Design the fixed axle on which a road roller of a tracked machine turns.

The roller sits between two 4 mm steel walls whose inner faces are 82 mm apart. Each wall has an 11 mm hole on the axle's line. Measure from the middle between the walls. Two sealed 6204 bearings, 20 × 47 × 14 mm, are pressed into the roller and lie from 21 to 35 mm out on each side. Their inner rings stand still and must slide on by hand. A loose 5.7 mm spacer fills the room between each bearing and its wall.

When the laden machine rocks over a log, one pair of rollers carries everything, which is 2.9 kN on this axle.

The whole roller must drop out from below with hand tools. It runs in mud and water. We need 3,000 a year.

To let the roller drop out, nothing may stick through the walls. The axle is therefore 82 mm long, just fills the gap, and is tapped M10 at both ends for screws from outside.

The middle is 25 mm in diameter and 42 long. Its shoulders hold the bearings' inner rings 21 mm out, and the spacers keep them there. The journals are 19.99 mm, so that the standing rings slide on.

The tapped bores are 24 mm deep and reach past the shoulders, so the weakest section is a 20 mm journal with a 10 mm bore. Each bearing brings 1,450 N, 13 mm in from the wall: 18,850 N mm / 736 mm³ = 26 MPa.

I choose C45 for its hard-wearing journals and clean turning. The shape is the same from both ends, so it can be turned end for end with one program, and can't be fitted the wrong way round. Zinc plating keeps rust from locking the rings.

The part in CadQuery (millimetres):

```python
"""Roller axle."""

import cadquery as cq

PLATE = 4
ROLLER_W = 70
BEARING_D = 20
BEARING_W = 14
BEARING_SLIP = 0.01
BEAM_W = 90
AXLE_L = BEAM_W - 2 * PLATE

width = ROLLER_W

end, shoulder, r = AXLE_L / 2, width / 2 - BEARING_W, (BEARING_D - BEARING_SLIP) / 2
half = [(12.5, shoulder), (r, shoulder), (r, end - 1), (r - 1, end), (5, end), (5, end - 24), (0, end - 24)]
axle = (
    cq.Workplane("XZ")
    .polyline(half + [(x, -z) for x, z in half[::-1]])
    .close()
    .revolve(360, (0, 0, 0), (0, 1, 0))
)

result = axle
```
